The left front wheel of our 1/10-scale car steers in this block, which joins it to the suspension. Origin: where the kingpin axis (z, up) crosses the wheel axle; x points outboard, y rearward.

- The steering block turns about z, up to 31 degrees each way. It is 24 mm tall, 8 mm across at its ends and 16.4 mm in the middle, with its hub toward +x and its steering arm toward +y. A shoulder screw at each end, 4 mm across and 4 mm long, is its pivot.
- The lower arm's 3 mm hinge pin runs along y through x -7.9, z -12.9. The arm leaves a gap from y -8.3 to 5.0.
- The upper link's ball joint, 8 mm wide, centres on x -9, y 3, z 21. An M3 screw comes through it from the rear.

A landing puts 45 N on the wheel, 19.5 mm outboard of the kingpin. Grit and knocks are normal. Twenty a year.

A C-shaped block embraces the steering block. Its two ears start 12.25 mm from the axle and are 3.55 mm thick, so a 4 mm shoulder clamps nothing and the wheel turns freely. The back of the C is 5 x 12.7 mm. If all 45 N pulls at the kingpin, 11.5 mm from the middle of that web, it bends with 520 N mm, or 10 MPa, low for PA12. The wheel's overhang bends it less.

The hinge pin passes close to the steering block's lower end. A boss of only 7 mm round it keeps about 0.5 mm of clearance. The lug for the upper link ends at y = -1, where the ball joint begins, and is 7 mm thick for the screw's thread.

With axes in two directions and an offset lug, the block is sintered rather than milled. Hinge and kingpin holes are then reamed to 3.03 and 4.03 mm, since play here reaches the steering.

CAD program (FreeCAD, mm):

```python
"""Left caster block."""

import math
import FreeCAD as App
import Part
from FreeCAD import Vector

M3_PILOT = 2.5
HINGE_BORE = 3.03
PIVOT_BORE = 4.03
LEAD_IN = 0.4
ARM_DROOP = 16
FRONT_PIVOT = (25, 8)
FRONT_ARM = 76
FRONT_TOWER_Y = (-7, -1)
FRONT_CAMBER_BALL = (97, 21)
KINGPIN_X, KNUCKLE_HALF, KINGPIN_SHOULDER = 106, 12, 4
CASTER_BOSS = 7  # round the hinge pin, clear of the steering block


def toward(start, length, angle):
    return start[0] + length * math.cos(math.radians(angle)), start[1] + length * math.sin(math.radians(angle))


FRONT_OUTER_PIN = toward(FRONT_PIVOT, FRONT_ARM, -ARM_DROOP)
Y, Z = Vector(0, 1, 0), Vector(0, 0, 1)


def hull(y, *circles):
    """The outline stretched round circles (x, z, radius), given anticlockwise."""
    pairs = list(zip(circles, circles[1:] + circles[:1]))
    normals = [math.degrees(math.atan2(b[1] - a[1], b[0] - a[0]) - math.acos((a[2] - b[2]) / math.dist(a[:2], b[:2]))) for a, b in pairs]

    def point(circle, angle):
        x, z = toward(circle, circle[2], angle)
        return Vector(x, y, z)

    edges = []
    for k, (a, b) in enumerate(pairs):
        start, sweep_angle = normals[k - 1], (normals[k] - normals[k - 1]) % 360
        edges.append(Part.Arc(*(point(a, start + sweep_angle * t) for t in (0, 0.5, 1))).toShape())
        edges.append(Part.LineSegment(point(a, normals[k]), point(b, normals[k])).toShape())
    return Part.Face(Part.Wire(edges))


def rod_y(d, place, start, end):
    """A cylinder along y at (x, z)."""
    return Part.makeCylinder(d / 2, end - start, Vector(place[0], start, place[1]), Y)


def cut_bore(shape, d, place, start, end):
    """A bore along y with a lead-in at both mouths."""
    r = d / 2
    x, z = place
    shape = shape.cut(rod_y(d, place, start, end))
    shape = shape.cut(Part.makeCone(r + LEAD_IN, r, LEAD_IN, Vector(x, start, z), Y))
    return shape.cut(Part.makeCone(r + LEAD_IN, r, LEAD_IN, Vector(x, end, z), -Y))


CASTER_Y = (-8, 4.7)


def make_left_caster_block():
    """Its origin is where the kingpin crosses the axle."""
    pin, ball = ((p[0] - KINGPIN_X, p[1]) for p in (FRONT_OUTER_PIN, FRONT_CAMBER_BALL))
    jaw, top = KNUCKLE_HALF + 0.25, KNUCKLE_HALF + KINGPIN_SHOULDER - 0.2
    width = CASTER_Y[1] - CASTER_Y[0]

    corners = [(-14, CASTER_Y[0]), (-4, CASTER_Y[0]), (4.7, -3.5), (4.7, CASTER_Y[1]), (-14, CASTER_Y[1])]
    profile = Part.makePolygon([Vector(x, y, -top) for x, y in corners + corners[:1]])
    block = Part.Face(profile).extrude(Z * (2 * top))
    block = block.makeFillet(4, [e for e in block.Edges
                                 if abs(e.CenterOfMass.x - 4.7) < 1e-4 and abs(e.Length - 2 * top) < 1e-4])

    slot = Part.makeBox(18, width, 2 * jaw, Vector(-9, CASTER_Y[0], -jaw))
    slot = slot.makeFillet(2, [e for e in slot.Edges if abs(e.Length - width) < 1e-4])
    block = block.cut(slot)

    boss = rod_y(CASTER_BOSS, pin, *CASTER_Y)
    tower = hull(CASTER_Y[0], (ball[0], top + 1, 4.6), (*ball, 3.8)).extrude(Y * (FRONT_TOWER_Y[1] - CASTER_Y[0]))
    block = block.fuse(boss).fuse(tower).removeSplitter()

    block = block.cut(Part.makeCylinder(PIVOT_BORE / 2, 2 * top, Vector(0, 0, -top)))
    block = block.cut(rod_y(M3_PILOT, ball, *CASTER_Y))
    block = cut_bore(block, HINGE_BORE, pin, *CASTER_Y)
    return block.removeSplitter()


result = make_left_caster_block()
Part.show(result)
```
